The middle of a cart's end wall should lift out with its end switch already set. Measure on the wall's inner face, x from the centre line and y up from the running surface.

The panel slides down grooves whose floors are at x = −43.5 and 22, in a wall 2.5 mm thick, onto a ledge at y = 24.5. A screw comes up through the ledge at x = 13, 3 mm inside. A 2.9 mm feeler shaft passes through at (−22, 52) and turns a rocker 8 mm thick, which hangs 24 mm down and swings 17°. A spring, 4.5 mm across and 13 mm long, pushes on it from (−38, 34) with 1.2 N. The microswitch is 6.4 mm thick, with M2 holes at x = −7.8, y = 32 and 41.5. At rest a set screw in the rocker, 10 mm below the pivot, holds the switch's lever down. Nothing may stand more than 11.5 mm inward, or 11 mm anywhere below y = 38.1, as that must lift past a circuit board's edge, which faces the panel at y = 36.5 to 38.1 at one end of the cart. Two a year, indoors.

Shaft, stops, spring and switch must keep their places to each other, so one printed PA12 piece carries them all. Separate brackets would add up their errors.

The plate is 2.5 mm thick with 0.25 mm of play in each groove. A shaft held only in that plate would tilt, so a 2 mm lug behind the rocker gives it a second bearing. Both holes are 3.2 mm. Lug and plate are 8.6 mm apart, which leaves the rocker 0.3 mm on either side.

Below the pivot stand a stop for rest and a second one for full swing, which also forms the spring's cup, 4 mm deep. Pads 1.1 mm high bring the switch to the rocker's mid-plane. A 7 mm boss takes the screw from below. The top edge slopes down beside the pivot, and a slim rib runs down the outside. The lug reaches 10.6 mm inward, inside the limit.

The model, in FreeCAD:

```python
"""End panel. The middle of an end wall. It slides down between two posts, and hides the rocker, spring and switch on its inner face."""

import math
import FreeCAD as App
import Part
from FreeCAD import Vector

WALL = 2.5
LEDGE_Z = 22
LEDGE_TOP = LEDGE_Z + WALL
PANEL_FROM, PANEL_TO, PANEL_Z, PANEL_LOW_Z, PANEL_SLOPE = -43.5, 22, 52, 39, (-28, -38)  # between the floors of the posts' grooves; where its top edge falls
PANEL_RIB_D, PANEL_RIB_Y, PANEL_RIB_Z = 3, -30, 47
PANEL_SCREW = (13, 3)  # across the wall, and in from its inner face
BOSS_D = 7
SCREW_L = 9.5
SCREW_PILOT = 2.3
M2_CLEAR = 2.4
PRINT_PLAY = 0.25


def step(start, length, angle):
    return start[0] + length * math.cos(math.radians(angle)), start[1] + length * math.sin(math.radians(angle))


def prism(points, height):
    outline = Part.makePolygon([Vector(x, y, 0) for x, y in points + points[:1]])
    return Part.Face(outline).extrude(Vector(0, 0, height))


FEELER_BORE = 3.2
PIVOT_AT, PIVOT_BOSS, LUG_T, LUG_BRIDGE = (-22, PANEL_Z), 10, 2, (5.5, 8.5)  # the lug carries the shaft's inner end
ROCKER_T = 8
ROCKER_W = 6
ROCKER_HUB = 9
ROCKER_PLAY = 0.3
ROCKER_SWING = 17
ADJUSTER_AT = 10
SPRING_AT = 18
TAIL_AT = 24
REST_W = 3.5
ADJUSTER_OUT = 2.5
ADJUSTER_TIP = 2.3
SPRING_D = 4.5
SPRING_L = 13
CUP_DEPTH = 4
CUP_WALL = 1.5
SWITCH_PAD_D = 5
SWITCH_T = 6.4
SWITCH_PITCH = 9.5
SWITCH_HX = -8.6
SWITCH_HY = 7.6
SWITCH_LIFT = 12.5
LEVER_T = 0.3
SWITCH_HELD, TIP_ON_LEVER = 9, 15  # at rest the set screw holds the lever down, midway between its operating point and its stop
UPRIGHT = Vector(0, 1, 0)  # up, on an end wall
PANEL_FOOT = Vector(PANEL_SCREW[0], LEDGE_TOP, PANEL_SCREW[1])
PIVOT_L = ROCKER_T + 2 * ROCKER_PLAY
HELD_SLOPE = SWITCH_LIFT - SWITCH_HELD
TIP_AT = step(step((SWITCH_HX, SWITCH_HY), TIP_ON_LEVER, HELD_SLOPE), LEVER_T / 2, HELD_SLOPE + 90)  # where the set screw bears, from the switch's holes
SWITCH_AT = (PIVOT_AT[0] + ROCKER_W / 2 + ADJUSTER_OUT + TIP_AT[1], PIVOT_AT[1] - ADJUSTER_AT + ADJUSTER_TIP / 2 - TIP_AT[0])  # it stands on end
SWITCH_SCREWS = [(SWITCH_AT[0], SWITCH_AT[1] + way * SWITCH_PITCH / 2) for way in (-1, 1)]
SWITCH_PAD = (PIVOT_L - SWITCH_T) / 2
SPRING_SEAT = Vector(PIVOT_AT[0] - ROCKER_W / 2 - SPRING_L, PIVOT_AT[1] - SPRING_AT, PIVOT_L / 2)

left, right, cup = PANEL_FROM + PRINT_PLAY, PANEL_TO - PRINT_PLAY, SPRING_D / 2 + PRINT_PLAY
seat, height = SPRING_SEAT.x, SPRING_SEAT.y
tail, _ = step(step(PIVOT_AT, TAIL_AT, -90 - ROCKER_SWING), ROCKER_W / 2, 180 - ROCKER_SWING)  # the tail's corner at full swing
stops = height - cup - PRINT_PLAY  # their tops

panel = prism([(left, LEDGE_TOP), (right, LEDGE_TOP), (right, PANEL_Z), (PANEL_SLOPE[0], PANEL_Z), (PANEL_SLOPE[1], PANEL_LOW_Z), (left, PANEL_LOW_Z)], -WALL)
pivot_boss = Part.makeCylinder(PIVOT_BOSS / 2, WALL, Vector(*PIVOT_AT, -WALL))
rib = Part.makeCylinder(PANEL_RIB_D / 2, PANEL_RIB_Z - LEDGE_TOP, Vector(PANEL_RIB_Y, LEDGE_TOP, -WALL), UPRIGHT)
added = [pivot_boss, rib]

# the lug behind the rocker, on its bridge
near, far = LUG_BRIDGE
low = PIVOT_AT[1] - ROCKER_HUB / 2
added += [
    Part.makeBox(far - near, ROCKER_HUB / 2, PIVOT_L, Vector(PIVOT_AT[0] + near, low, 0)),
    Part.makeCylinder(PIVOT_BOSS / 2, LUG_T, Vector(*PIVOT_AT, PIVOT_L)),
    Part.makeBox(far, ROCKER_HUB / 2, LUG_T, Vector(PIVOT_AT[0], low, PIVOT_L)),
]
holes = [Part.makeCylinder(FEELER_BORE / 2, 4 * PIVOT_L, Vector(*PIVOT_AT, -2 * PIVOT_L))]

# the stop at rest, and the spring's cup with the stop at full swing
stop_h = PIVOT_L / 2 + cup + CUP_WALL
added.append(Part.makeBox(REST_W, stops - LEDGE_TOP, stop_h, Vector(PIVOT_AT[0], LEDGE_TOP, 0)))
back, rim, top = seat - CUP_WALL, seat + CUP_DEPTH, height + cup + CUP_WALL
added.append(prism([(back, LEDGE_TOP), (tail, LEDGE_TOP), (tail, stops), (rim, stops), (rim, top), (back, top)], stop_h))
holes.append(Part.makeCylinder(cup, CUP_DEPTH, SPRING_SEAT, Vector(1, 0, 0)))

# pads for the switch, and the boss for the panel's screw
for x, y in SWITCH_SCREWS:
    added.append(Part.makeCylinder(SWITCH_PAD_D / 2, SWITCH_PAD, Vector(x, y, 0)))
    holes.append(Part.makeCylinder(M2_CLEAR / 2, 4 * WALL, Vector(x, y, -2 * WALL)))
added.append(Part.makeCylinder(BOSS_D / 2, SCREW_L, PANEL_FOOT, UPRIGHT))
holes.append(Part.makeCylinder(SCREW_PILOT / 2, 2 * SCREW_L, PANEL_FOOT - UPRIGHT * SCREW_L, UPRIGHT))

panel = panel.multiFuse(added).removeSplitter()
for hole in holes:
    panel = panel.cut(hole)

result = panel.removeSplitter()
Part.show(result)
```
